This lever carries the left half of a vacuum valve's gate. It rises 58 mm, then tilts 2.3° to press the gate on its seat. Distances run left from the valve's middle, heights from the pivot.

- Gate shaft: 43 mm, at 166, down to -44; removable upwards. Its collar rests at height 15.
- Pivot roller: 25 x 52 x 25, spanning 204 to 229, between a 1 mm shim and a cap with an M5 screw. Its M6 grease nipple sits on the side away from the seat.
- Cam roller: 52 mm, spanning 179 to 204, on a crosspiece that a lock pin holds up without air. It rises straight from -107 to -83 and must tilt the lever, hold it without air and pull it back.
- Lift spring: 30 mm, at 119, top at -42. It pushes lever and crosspiece apart, with 340 N when clamped.
- Tie: 27 seatward, M10 threads at 136, heights 0 and -30.
- Guide pads: 4 mm stems, outer face, 30 away from the seat, heights 9 and -133.

Room: cylinder at 97, grooved frame at 205, floor at height -141, panels 41 either side. Loads: gate 6.2 kN at 167, cam 12.5 kN, pivot 18.7 kN. Half a million cycles; 60 a year.

Shaft clamp, pivot and cam sit in one milled piece, so no joint between them can slip. 20MnCr5 gives a hard case for the cam roller over a tough core.

The pivot is an integral trunnion, 24.98 mm in diameter. At its root 18.7 kN x 13.5 mm / 1530 mm³ = 165 MPa.

The 23 mm leg has a closed groove, 52.6 wide. One flank clamps and the other pulls the gate off. The roller's path starts on a steep arc to take up free travel, then follows a flat R70 arc where the seal is squeezed and force is high. It ends in a straight dwell pointing at the pivot, so the clamping force cannot push the roller back. The lift spring still can, with 340 N, so without air the crosspiece's lock pin must hold the roller there.

The shaft's bore is slit by 2 mm, and two M10 screws close it against the tie, so the shaft comes out without pressing.

The toe is cut back 2.5 mm. Tilting swings it 5.6 mm away from the seat, and a full 36 mm half width would hit the panel at 41.

The part in OpenSCAD (millimetres):

```openscad
// Left lever.

$fn = 96;
eps = 0.01;

// Turns of z into each way
UP = [0, 0, 0];
DOWN = [180, 0, 0];
LEFT = [0, -90, 0];
BACK = [-90, 0, 0];

CORE_M5 = 4.2;
CORE_M6 = 5;
CLEARANCE_M10 = 11;
CBORE_D_M10 = 17.5;
CBORE_H_M10 = 10.5;
TAP_DEPTH_M5 = 10;
POINT = 0.3;  // a drill's point, in diameters
PLAY = 0.05;
BREAK = 0.5;
UNDERSIZE = 0.02;  // of the trunnion in the roller's bore
SLOT_Z = 115;
LIFT = 58;
CAM_RISE = 24;
TILT = 2.3;
// From the pivot up to the gate, and down to the cam rollers when it is clamped
GATE_ARM = 167;
CAM_ARM = 83;
GATE_Z = SLOT_Z - LIFT;
PIVOT_Z = GATE_Z - GATE_ARM;
SHAFT_X = 166;
TAIL_D = 43;
BOTTOM_Z = -259;
BOTTOM_T = 8;
FLOOR_Z = BOTTOM_Z + BOTTOM_T;
ROLLER_D = 52;
ROLLER_BORE = 25;
ROLLER_W = 25;
PIN_D = ROLLER_BORE - UNDERSIZE;
PIN_SHORT = 0.3;
SHIM_T = 1;
GREASE_D = 2.5;
NIPPLE_TAP = 8;
LEVER_IN_X = 100;
LEG_X = 180;
LEVER_X = 203;
LEVER_W = 72;
LEVER_TOP = 15;
CHEEK_BOTTOM = -45;
LEVER_R = 6.5;
SHAFT_SEAT_H = 68;
SHAFT_SEAT_ROOT = 2;
SLIT_W = 2;
CLAMP_X = 136;
CLAMP_ZS = [0, -30];
TIE_X = 145;
TIE_Y = 27;
TIE_ROOT = 2;
// Of the roller's path, before and after the stroke's end
CAM_DWELL = 0.5;
CAM_SPARE = 1;
// The flat arc of that path, on which the seal is squeezed
SQUEEZE_R = 70;
SQUEEZE_ANGLE = 7.5;
CAM_PLAY = 0.6;  // all on the side that doesn't clamp; the lift springs centre the rollers in the grooves' lower ends
LEVER_NIPPLE_X = 195;
TOE_RELIEF = 2.5;  // the toe is cut back, as it swings toward the front panel
PAD_STEM_D = 4;
PAD_STEM_L = 6;
PAD_Y = -30;
PAD_ZS = [9, -133];
ROLLER_X = LEVER_X + SHIM_T;
CAP_X = ROLLER_X + ROLLER_W;
CROSS_Z = FLOOR_Z + 2;
LEG_BOTTOM = CROSS_Z - PIVOT_Z;
SPRING_X = 119;
SPRING_SEAT_D = 31;
SPRING_SEAT_H = 3;

function polar(r, a) = r * [cos(a), sin(a)];

// The point reached from p, heading h, after a turn on radius r; both are negative clockwise
function along(p, h, r, turn) = p + polar(2 * r * sin(turn / 2), h + turn / 2);

// A round hole of [radius, depth] steps at each place
module sink(places, way, outline) {
    last = outline[len(outline) - 1];
    for (place = places)
        translate(place) rotate(way) rotate_extrude()
            polygon(concat(
                [[0, -eps], [outline[0][0], -eps]],
                outline,
                last[0] > 0 ? [[0, last[1]]] : []
            ));
}

module bored(places, way, d, depth) {
    sink(places, way, [[d / 2, 0], [d / 2, depth]]);
}

module drilled(places, way, d, depth) {
    sink(places, way, [[d / 2, 0], [d / 2, depth], [0, depth + POINT * d]]);
}

module counterbored(places, way, head_d, head_h, shank_d, depth) {
    sink(places, way, [[head_d / 2, 0], [head_d / 2, head_h], [shank_d / 2, head_h], [shank_d / 2, depth]]);
}

// An M6 thread for a grease nipple in a front face, and its way to the middle
module nipple_ports(places) {
    bored(places, BACK, 6, NIPPLE_TAP);
    drilled(places, BACK, CORE_M6, CORE_M6 / 2 - places[0][1]);
}

// A cheek for the shaft, and a leg for the cam
module lever_outline() {
    offset(r = -LEVER_R) offset(delta = LEVER_R)
        polygon([
            [LEVER_IN_X, LEVER_TOP], [LEVER_IN_X, CHEEK_BOTTOM], [LEG_X, CHEEK_BOTTOM],
            [LEG_X, LEG_BOTTOM], [LEVER_X, LEG_BOTTOM], [LEVER_X, LEVER_TOP]
        ]);
}

// A closed groove: one flank clamps, the other draws the gate off its seat.
// A steep arc and a flat one lead into a dwell that points at the pivot.
module cam_groove() {
    r = (ROLLER_D + CAM_PLAY) / 2;
    steps = 12;
    down = TILT + CAM_PLAY / 2 / CAM_ARM * 180 / PI - 90;
    dwell_start = polar(CAM_ARM - CAM_SPARE, down);
    dwell_end = polar(CAM_ARM + CAM_DWELL, down);

    flat_end = along(dwell_end, down, -SQUEEZE_R, -SQUEEZE_ANGLE);
    flat_way = down - SQUEEZE_ANGLE;

    chord = [0, (CAM_PLAY - PLAY) / 2 - CAM_ARM - CAM_RISE] - flat_end;
    steep_turn = 2 * (atan2(chord[1], chord[0]) - flat_way);
    steep_r = norm(chord) / 2 / sin(steep_turn / 2);

    // The roller's path, as [point, heading]
    path = concat(
        [[dwell_start, down]],
        [for (i = [0 : steps]) let (t = -SQUEEZE_ANGLE * i / steps)
            [along(dwell_end, down, -SQUEEZE_R, t), down + t]],
        [for (i = [1 : steps]) let (t = steep_turn * i / steps)
            [along(flat_end, flat_way, steep_r, t), flat_way + t]]
    );
    n = len(path);
    end = path[n - 1];

    polygon(concat(
        [for (s = path) s[0] + polar(r, s[1] - 90)],
        [for (i = [1 : 47]) end[0] + polar(r, end[1] - 90 + i * 180 / 48)],
        [for (i = [n - 1 : -1 : 0]) path[i][0] + polar(r, path[i][1] + 90)],
        [for (i = [1 : 47]) dwell_start + polar(r, down + 90 + i * 180 / 48)]
    ));
}

module toe_relief() {
    front = -LEVER_W / 2;
    slope = TOE_RELIEF / (CAM_ARM + LEG_BOTTOM);  // negative, as y grows downward
    polygon([
        [front, -CAM_ARM],
        [front - 1, -CAM_ARM],
        [front - 1, LEG_BOTTOM - 1],
        [front + TOE_RELIEF - slope, LEG_BOTTOM - 1]
    ]);
}

// The pivot roller's trunnion
module trunnion(end) {
    r = PIN_D / 2;
    rotate([0, 90, 0]) rotate_extrude()
        polygon(concat(
            [[0, LEVER_X - eps], [r + SHIM_T, LEVER_X - eps]],
            [for (a = [270 : -7.5 : 180]) [r + SHIM_T, ROLLER_X] + polar(SHIM_T, a)],
            [[r, end - BREAK], [r - BREAK, end], [0, end]]
        ));
}

module shaft_seat() {
    r = TAIL_D / 2;
    sink([[SHAFT_X, 0, LEVER_TOP]], DOWN, concat(
        [[r + BREAK, 0], [r, BREAK]],
        [for (a = [0 : 7.5 : 90])
            [r - SHAFT_SEAT_ROOT, SHAFT_SEAT_H - SHAFT_SEAT_ROOT] + polar(SHAFT_SEAT_ROOT, a)]
    ));
}

// About the pivot, midway between the levers
module right_lever() {
    end = CAP_X - PIN_SHORT;
    difference() {
        union() {
            rotate([90, 0, 0]) linear_extrude(LEVER_W, center = true) lever_outline();
            trunnion(end);
        }
        translate([LEG_X - eps, 0, 0]) rotate([90, 0, 90])
            linear_extrude(LEVER_X - LEG_X + 2 * eps) {
                cam_groove();
                toe_relief();
            }

        // The trunnion's grease way
        bored([[end, 0, 0]], LEFT, 5, TAP_DEPTH_M5);  // M5
        drilled([[end, 0, 0]], LEFT, CORE_M5, end - LEVER_NIPPLE_X);
        bored([[ROLLER_X + ROLLER_W / 2, 0, 0]], UP, GREASE_D, PIN_D);
        nipple_ports([[LEVER_NIPPLE_X, -LEVER_W / 2, 0]]);

        // The shaft's seat is slit; two screws draw it shut against the tie, which lies in a step behind
        shaft_seat();
        translate([0, 0, CHEEK_BOTTOM - eps])
            linear_extrude(LEVER_TOP - CHEEK_BOTTOM + 2 * eps) {
                translate([0, -SLIT_W / 2]) square([SHAFT_X, SLIT_W]);
                translate([0, TIE_Y])
                    offset(r = TIE_ROOT) offset(delta = -TIE_ROOT)
                        square([TIE_X + TIE_ROOT, LEVER_W]);
            }
        counterbored([for (z = CLAMP_ZS) [CLAMP_X, -LEVER_W / 2, z]], BACK,
            CBORE_D_M10, CBORE_H_M10, CLEARANCE_M10, LEVER_W);
        bored([[SPRING_X, 0, CHEEK_BOTTOM]], UP, SPRING_SEAT_D, SPRING_SEAT_H);
        drilled([for (z = PAD_ZS) [LEVER_X, PAD_Y, z]], LEFT, PAD_STEM_D, PAD_STEM_L + 2 * BREAK);
    }
}

mirror([1, 0, 0]) right_lever();
```
